Around each large burner of a gas cooker, a loose plate must shed boil-overs and hide the hole through which the burner rises. The cook takes it off and washes it.

Measured from the flat seat on the cooker's top:

- The seat is a flat ring, 94.3 to 102.6 mm in diameter. Inside it a step rises 3 mm, with a 45° side and a 4 mm radius at its foot.
- The hole to hide is 36 mm wide, in the middle of the step.
- The burner's neck is 63 mm in diameter. Above it a 76 mm crown has its underside at 9.5 mm.
- The plate must stay centred without fasteners and must not lift or tilt the burner.
- Surroundings: flames just above, a burner at 250 °C, salt water, detergent.
- 150,000 a year.

Heat, salt water and washing point to stainless steel. Grade 430 in bright strip needs no coating that could burn or chip. At 0.4 mm it is pressed to a shallow cone and pierced, which is quick at 150,000 a year.

The cone is 96 mm across and 8 mm high. Its narrow rim rests on the flat seat just outside the step's foot radius, so the step centres it. The cone's side clears the step and leads spills outward.

The top is a flat ring with a 69 mm opening. That leaves 3 mm round the burner's neck, more than the skirt can shift on its step, so it does not push the burner aside. The 76 mm crown overlaps the opening by 3.5 mm all round. Between the skirt's top and the crown there is a 1.5 mm gap, so the skirt does not lift the burner.

The part in FreeCAD (millimetres):

```python
"""Large skirt."""

from math import atan2, cos, sin, tan
import FreeCAD as App
import Part
from FreeCAD import Vector

LARGE = 38
CROWN_RIM = 6.5
SKIRT_FLARE, SKIRT_H, SKIRT_T, SKIRT_PLAY = 10, 8, 0.4, 3
BEND = 2  # radius at the middle of the sheet


def skirt_pressing(r):
    low, high = SKIRT_T / 2, SKIRT_H - SKIRT_T / 2
    bore, rim = r - CROWN_RIM + SKIRT_PLAY, r + SKIRT_FLARE
    top, foot = r + 0.5, r + SKIRT_FLARE - 1.5  # corners of the sheet's middle line

    angle = atan2(high - low, foot - top)
    setback = BEND * tan(angle / 2)
    dx, dz = setback * cos(angle), setback * sin(angle)  # along the flare
    nx, nz = SKIRT_T / 2 * sin(angle), SKIRT_T / 2 * cos(angle)  # half the sheet, across it

    # middles of the bends, seen from their centres
    halfway = Vector(sin(angle / 2), 0, cos(angle / 2))
    top_centre = Vector(top - setback, 0, high - BEND)
    foot_centre = Vector(foot + setback, 0, low + BEND)
    outer, inner = BEND + SKIRT_T / 2, BEND - SKIRT_T / 2

    # upper side, from the bore outwards
    p1 = Vector(bore, 0, SKIRT_H)
    p2 = Vector(top - setback, 0, SKIRT_H)
    p3 = Vector(top + dx + nx, 0, high - dz + nz)
    p4 = Vector(foot - dx + nx, 0, low + dz + nz)
    p5 = Vector(foot + setback, 0, SKIRT_T)
    p6 = Vector(rim, 0, SKIRT_T)
    # underside, back to the bore
    p7 = Vector(rim, 0, 0)
    p8 = Vector(foot + setback, 0, 0)
    p9 = Vector(foot - dx - nx, 0, low + dz - nz)
    p10 = Vector(top + dx - nx, 0, high - dz - nz)
    p11 = Vector(top - setback, 0, SKIRT_H - SKIRT_T)
    p12 = Vector(bore, 0, SKIRT_H - SKIRT_T)

    profile = [
        Part.LineSegment(p1, p2),
        Part.Arc(p2, top_centre + halfway * outer, p3),
        Part.LineSegment(p3, p4),
        Part.Arc(p4, foot_centre - halfway * inner, p5),
        Part.LineSegment(p5, p6),
        Part.LineSegment(p6, p7),
        Part.LineSegment(p7, p8),
        Part.Arc(p8, foot_centre - halfway * outer, p9),
        Part.LineSegment(p9, p10),
        Part.Arc(p10, top_centre + halfway * inner, p11),
        Part.LineSegment(p11, p12),
        Part.LineSegment(p12, p1),
    ]
    face = Part.Face(Part.Wire([curve.toShape() for curve in profile]))
    return face.revolve(Vector(0, 0, 0), Vector(0, 0, 1), 360)


result = skirt_pressing(LARGE)
Part.show(result)
```
